On top of a UV-C tower sits a round black plastic cap, and its motion sensors need a firm, flat seat on that curve. This part is the seat, and also shields the plastic round the sensor from knocks and stray UV-C. The cap's skirt has a 147 mm radius near its foot, leans in by 1 degree, and is 67 mm tall with a rounded top edge. The sensor's axis is 24.5 mm above the skirt's foot; it has an M24 barrel, a flat 32 mm bezel and a nut inside the cap that clamps everything. Parts of the lamp guard stand against the skirt 30 degrees to either side and need 15 mm of width. Cover at least 35 degrees of the skirt. Wiped daily; 400 a year.

Aluminium isn't harmed by UV-C, so I face the skirt with 3 mm 5052 sheet, laser-cut and rolled to a 147 mm inner radius. It follows the lean simply by lying against the skirt. It covers 40 degrees and is 45 mm tall, which leaves room for the guard's parts at both sides and keeps it below the skirt's rounded edge.

The sensor's own nut clamps it, so it needs no other fastening. A 24.5 mm hole passes the barrel, 19.5 mm above the panel's lower edge. Round it I mill a flat 32.5 mm counterbore, 1.6 mm deep at the middle. On this curve the surface falls by 0.9 mm across the bezel's half width, so the cut still goes 0.7 mm deep at its sides, and the bezel sits flat all round. At least 1.4 mm of metal stays under it.

The lower outer edge has a 2 mm chamfer.

The part in build123d (millimetres):

```python
"""Sensor panel. Curved bright panel that its motion sensor clamps to the cap.

It is drawn upright, without the skirt's lean. The origin is on the cap's axis, level with the panel's lower edge, 5 mm above the skirt's foot.
PANEL_Z, LENS_Z and DOME_Z are heights above the ground. dome would be the side of a second, smaller sensor; 0 means that this panel has none.
"""

from math import cos, radians, sin
from build123d import *

def polar(radius, angle):
    return radius * cos(radians(angle)), radius * sin(radians(angle))


CROWN_R = 147
PANEL_Z, PANEL_H, PANEL_T, PANEL_HALF, PANEL_CHAMFER = 1424, 45, 3, 20, 2
PANEL_R = CROWN_R + PANEL_T
LENS_Z = 1443.5
LENS_D = 32
LENS_BARREL = 24
LENS_SEAT = 148.4
SENSOR_PLAY = 0.5
DOME_Z = 1448
DOME_D = 15
DOME_BARREL = 12
DOME_OFFSET = 15
DOME_SINK = 1.6


def facing(radius, angle, z):
    """A plane that looks outward from the tower's axis, with its y upward."""
    return Plane((*polar(radius, angle), z), x_dir=(*polar(1, angle + 90), 0), z_dir=(*polar(1, angle), 0))


dome = 0

with BuildPart() as panel:
    with BuildSketch(Plane.XZ.rotated((0, 0, -PANEL_HALF))) as section:
        with Locations((CROWN_R, 0)):
            Rectangle(PANEL_T, PANEL_H, align=Align.MIN)
        chamfer(section.vertices().group_by(Axis.Y)[0].sort_by(Axis.X)[-1], PANEL_CHAMFER)
    revolve(axis=Axis.Z, revolution_arc=2 * PANEL_HALF)
    with Locations(facing(PANEL_R, 0, LENS_Z - PANEL_Z)):
        CounterBoreHole((LENS_BARREL + SENSOR_PLAY) / 2, (LENS_D + SENSOR_PLAY) / 2, PANEL_R - LENS_SEAT, 2 * PANEL_T)
    if dome:
        with Locations(facing(PANEL_R, dome * DOME_OFFSET, DOME_Z - PANEL_Z)):
            CounterBoreHole((DOME_BARREL + SENSOR_PLAY) / 2, (DOME_D + SENSOR_PLAY) / 2, DOME_SINK, 2 * PANEL_T)

result = panel.part
```
